This part closes the end of a rotating drum in a sewer robot, holds the drum's bearing and keeps grit and water out; we need 600 a year. Take the drum's end face as datum. The drum is 72 mm across there, with a seat 59 mm in diameter and 9 mm deep, a free bore of 57 mm behind it, and six M2.5 threads on a 65.2 mm circle. A fixed axle runs through: a 25 mm seal track, then a 6004 bearing (20 × 42 × 12) from 11.5 to 23.5 mm inside. Outside, the axle has a flange 38 mm across, from 6 to 12 mm out, against a fixed beam. The bearing may push outward with 750 N when the robot is hauled free. The water is up to 2 m deep.

Bearing, seals and drum must share one axis, so I turn the cap from 6061 in two set-ups.

Two 25 × 35 × 7 lip seals go in from outside with their lips toward the water; the second backs up the first. The bearing goes in from inside against a solid shoulder and is held by a DIN 472 ring. The outward 750 N therefore goes into the shoulder and on to six countersunk M2.5 screws, 125 N each. An O-ring on the 8.5 mm spigot seals the joint to the drum.

As little grit and hair as possible should reach the first lip. A thin collar, 4.5 mm high, stands round the axle's flange with 0.6 mm of play and overlaps it by 3 mm. Packed with grease, it works as a labyrinth. It stops 3 mm short of the fixed beam.

The part in FreeCAD (millimetres):

```python
"""Drum cap. z = 0 on the drum's end face, +z outward. Two lip seals go in from outside, lips toward the water; the 6004 bearing and its DIN 472 ring from inside."""

import math
import FreeCAD as App
import Part
from FreeCAD import Vector

END_D = 72
CAP_T, CAP_FIT, CAP_SPIGOT, CAP_PCD = 4.5, 59, 8.5, 65.2
GUARD_H, GUARD_GAP = 4.5, 0.6  # the cap's collar round the axle's flange, a greased labyrinth against grit and hair
SEAL_OD = 35
SEAL_W = 7
B6004 = (20, 42, 12)
SEAT_FIT = 0.012  # the bearing's seat is twice so much under size, in diameter
BEARING_AT = 11.5  # the drum bearing's depth under the cap's flange
AXLE_FLANGE_D = 38
CLEAR = {2: 2.4, 2.5: 2.9, 3: 3.4, 4: 4.5, 5: 5.5}


def polar(r, angle):
    return r * math.cos(math.radians(angle)), r * math.sin(math.radians(angle))


def circle_of(count, d, start=0):
    return [polar(d / 2, start + 360 * k / count) for k in range(count)]


def at_z(points, z):
    return [Vector(x, y, z) for x, y in points]


CAP_SCREWS = circle_of(6, CAP_PCD)


def drill(shape, points, d, depth):
    return shape.cut([Part.makeCylinder(d / 2, depth, p - Vector(0, 0, depth)) for p in points])


def countersink(shape, points, thread, depth):
    """A through hole for an ISO 10642 screw."""
    shape = drill(shape, points, CLEAR[thread], depth)
    r, head_r = CLEAR[thread] / 2, 1.12 * thread
    return shape.cut([Part.makeCone(r, head_r, head_r - r, p - Vector(0, 0, head_r - r)) for p in points])


def turn(*profile):
    """Revolves a profile of (diameter, z) corners about the z axis. A third number chamfers that corner."""
    corners = [Vector(p[0] / 2, 0, p[1]) for p in profile]
    points = []
    for k, p in enumerate(profile):
        here = corners[k]
        if len(p) == 2:
            points.append(here)
        else:
            for q in (corners[k - 1], corners[(k + 1) % len(corners)]):
                points.append(here + (q - here).normalize() * p[2])
    section = Part.Face(Part.makePolygon(points + [points[0]]))
    return section.revolve(Vector(0, 0, 0), Vector(0, 0, 1), 360)


fit, seat, floor = CAP_FIT - 0.06, B6004[1] - 2 * SEAT_FIT, CAP_T - 2 * SEAL_W
ring, guard = -BEARING_AT - B6004[2], AXLE_FLANGE_D + 2 * GUARD_GAP
part = turn((SEAL_OD, CAP_T, 0.6), (guard, CAP_T), (guard, CAP_T + GUARD_H), (guard + 4, CAP_T + GUARD_H), (guard + 4, CAP_T), (END_D, CAP_T, 0.3), (END_D, 0),
            (fit, 0), (fit, -4), (CAP_FIT - 3.2, -4), (CAP_FIT - 3.2, -6.7), (fit, -6.7), (fit, -CAP_SPIGOT, 0.8),
            (48, -CAP_SPIGOT), (48, ring - 4, 0.5), (seat, ring - 4, 0.6), (seat, ring - 1.85), (44.5, ring - 1.85), (44.5, ring), (seat, ring),
            (seat, -BEARING_AT), (36, -BEARING_AT), (36, 0.5 - BEARING_AT), (30, 0.5 - BEARING_AT), (30, floor), (SEAL_OD, floor))
part = countersink(part, at_z(CAP_SCREWS, CAP_T), 2.5, CAP_T)

result = part
Part.show(result)
```
